- Carries the colour adjustment for the lamps in a gripper's two fingertips, on the front of the gripper's case.
- Datum: board centre, X along the case's height.
- Supports: four spacers, 6 mm in diameter, for M2 screws with 4 mm heads, at X = ±32, Y = ±22 mm.
- To carry: six trimmers with bodies 9.5 mm square and three legs, six two-pin headers and one three-way supply header, all at 2.54 mm pitch, plus six resistors. Pins are 0.64 mm square.
- Electrical: 5 V, about 0.08 A in all.
- Labs will want to move or add parts.
- Free area on the case: 84 × 90 mm. Dry indoor air.
- Needed: 5 a year.

Labs will rearrange this circuit, and it carries only 0.08 A. A perforated FR4 board therefore suits it better than a fixed layout: any part at 2.54 mm pitch can go anywhere.

The board is 70 × 50 × 1.6 mm, which puts the four screw centres 3 mm inside its edges. Their holes are 2.2 mm for M2. The grid has 23 × 18 holes and covers 55.9 × 43.2 mm, room for the six trimmers and seven headers with rows left over.

Each grid hole is 1 mm. A 0.64 mm square pin measures 0.91 mm across its corners, so it passes with a little room for solder.

Lengthwise the grid stops 4.1 mm short of the screw centres. A 4 mm screw head then stays about 1.6 mm clear of the nearest hole's edge, and the 6 mm spacer on the solder side about 0.6 mm.

CAD program (FreeCAD, mm):

```python
"""Small trimmer board."""

import FreeCAD as App
import Part
from FreeCAD import Vector

CLEAR = {1.6: 1.8, 2: 2.2, 2.5: 2.9, 3: 3.4, 4: 4.5, 6: 6.6, 8: 8.5}
PITCH, PERF_D, BOARD_T, BOARD_INSET = 2.54, 1, 1.6, 3
SMALL_BOARD = {"size": (70, 50), "z": -67, "grid": (23, 18), "supply": (0, 14, -90),
               "trimmers": [(7, 3, 180), (18, 3, 180), (20, 15, 0), (15, 15, 0), (10, 15, 0), (5, 15, 0)],
               "headers": [(3, 6, 90), (13, 6, 90), (20, 9, -90), (15, 9, -90), (10, 9, -90), (5, 9, -90)]}


def board_holes(board):
    length, width = board["size"]
    return [(i * (length / 2 - BOARD_INSET), j * (width / 2 - BOARD_INSET)) for i in (-1, 1) for j in (-1, 1)]


def circle(x, y, radius):
    return Part.Wire(Part.makeCircle(radius, Vector(x, y, 0)))


board = SMALL_BOARD
length, width = board["size"]
columns, rows = board["grid"]

holes = [circle((i - (columns - 1) / 2) * PITCH, (j - (rows - 1) / 2) * PITCH, PERF_D / 2)
         for i in range(columns) for j in range(rows)]
holes += [circle(x, y, CLEAR[2] / 2) for x, y in board_holes(board)]
outline = Part.makePolygon([Vector(i * length / 2, j * width / 2, 0)
                            for i, j in ((-1, -1), (1, -1), (1, 1), (-1, 1), (-1, -1))])
face = Part.makeFace([outline] + holes, "Part::FaceMakerBullseye")

result = face.extrude(Vector(0, 0, BOARD_T))
Part.show(result)
```
